This shaft takes the drive from a hobby gear motor to a toy robot's wheel. All positions are measured outward from the gearbox's face.

- The motor's shaft stands out 8.5 mm. It is 5.4 mm across, with two flats 3.7 mm apart.
- The housing has a pocket 11.6 mm across down to 1.6 mm, then an ABS bore down to 13.5 mm. The bore is 9.0 mm across at its outer end, and its draft widens it to 9.2 mm at the pocket.
- Three pieces with cross-shaped holes, for axles 4.7 mm across with ribs of 1.83 mm, follow from 14.1 to 37.9 mm: a drive bar, the wheel's hub and a bush.

The wheel presses with 3.7 N at 30 mm, and the torque peaks at 0.1 N m. Pupils pull wheels off, and the shaft must stay in its housing when they do. It runs dry at 110 rpm. 10,000 a year.

Running dry in an ABS bore points to acetal. The shaft is moulded lying down, with a slide that cores the motor's end.

A sleeve of 8.8 mm runs in the 9.0 mm bore and ends at 13.9 mm, just past it. So the housing takes the wheel's load close to the wheel. But the wheel stands 16.5 mm beyond the bore and tips the shaft, whose inner end has more play in the bore, so the gearbox still holds that end with about 3.7 x 16.5 / 13.5 = 4.5 N. A hobby gear motor, made to carry a wheel on its bare shaft, stands that. A collar 11 mm across and 1 mm thick sits in the pocket, with 0.3 mm of play on both sides, and can't follow a wheel that is pulled off.

The seat for the flats starts 0.05 mm loose and narrows inward with its draft, so it goes on easily and ends tight. A thinner core behind it keeps the sleeve from being a solid lump.

Beyond the sleeve, 24 mm of cross axle carries the three pieces. At its root the wheel's 3.7 N x 16 mm gives 9 MPa in bending, and 0.1 N m gives about 100 x 1.83 / 15.5 = 12 MPa in torsion. Acetal carries both.

The model, in build123d:

```python
"""Wheel shaft. z points outward from its inner end, which lies 0.3 mm from the gearbox's face."""

import math
from build123d import *

Z = Vector(0, 0, 1)
CUT = Mode.SUBTRACT
P = 8
GAP = 0.1  # the robot's pieces stand back so far from its grid of 8 mm
AXLE_D = 4.7
AXLE_RIB = 1.83
LEAD_IN = 0.3
SEAT_GRIP = 0.01
DRAFT = 0.55
WALL = 1.6
TT_FACE = -6
TT_SHAFT_D, TT_SHAFT_FLATS, TT_SHAFT_L = 5.4, 3.7, 8.5
SLEEVE_D, SLEEVE_PLAY = 8.8, 0.3
SHAFT_COLLAR_D, SHAFT_COLLAR_T = 11, 1.0  # keeps the wheel shaft in its housing


def turned(*profile):
    """A solid of revolution about z from (radius, z) corners."""
    with BuildPart() as solid:
        with BuildSketch(Plane.XZ):
            Polygon(*profile, align=None)
        revolve(axis=Axis.Z)
    return solid.part


def drafted(sketch, root, tip, angle=DRAFT):
    """A prism along z that has the sketch's size at root and narrows toward tip."""
    with BuildPart() as solid:
        extrude(sketch, amount=abs(tip - root), dir=Z)
        if angle:
            draft(solid.faces().filter_by(Plane.XY, reverse=True), Plane.XY, angle)
    return (solid.part if tip > root else solid.part.mirror(Plane.XY)).moved(Pos(0, 0, root))


def post(d, root, tip, angle=DRAFT):
    """A round boss or core pin along z, d across at its root."""
    return turned((0, root), (d / 2, root), (d / 2 - abs(tip - root) * math.tan(math.radians(angle)), tip), (0, tip))


def cross(rib=AXLE_RIB, d=AXLE_D):
    with BuildSketch() as sketch:
        Rectangle(2 * d, rib)
        Rectangle(rib, 2 * d)
        Circle(d / 2, mode=Mode.INTERSECT)
    return sketch.sketch


def flatted(less=0):
    """The TT motor's shaft: round with two flats."""
    with BuildSketch() as sketch:
        Circle((TT_SHAFT_D - less) / 2)
        Rectangle(2 * TT_SHAFT_D, TT_SHAFT_FLATS - less, mode=Mode.INTERSECT)
    return sketch.sketch


def cross_shaft(start, end):
    """A length of cross axle along z with chamfered ends."""
    r = AXLE_D / 2
    with BuildPart() as shaft:
        add(drafted(cross(), start, end, 0))
        add(turned((0, start), (r - LEAD_IN, start), (r + 1, start + 1 + LEAD_IN), (r + 1, end - 1 - LEAD_IN), (r - LEAD_IN, end), (0, end)), mode=Mode.INTERSECT)
    return shaft.part


def shaft_adapter(d, length, seat, seat_depth, core_d, stub):
    """A sleeve from z = 0 that sits on a motor's or servo's shaft and ends in a cross axle."""
    add(turned((0, 0), (d / 2 - LEAD_IN, 0), (d / 2, LEAD_IN), (d / 2, length), (0, length)))
    add(cross_shaft(length - 1, length + stub))
    add(seat, mode=CUT)
    add(post(core_d, seat_depth - 1, length - WALL), mode=CUT)


with BuildPart() as shaft:
    seat = drafted(flatted(SEAT_GRIP - 0.06), 0, TT_SHAFT_L)
    add(post(SHAFT_COLLAR_D, 0, SHAFT_COLLAR_T, 0))
    shaft_adapter(SLEEVE_D, 2.5 * P - GAP + TT_FACE - SLEEVE_PLAY, seat, TT_SHAFT_L, TT_SHAFT_FLATS - 0.3, 3 * P)

result = shaft.part
```
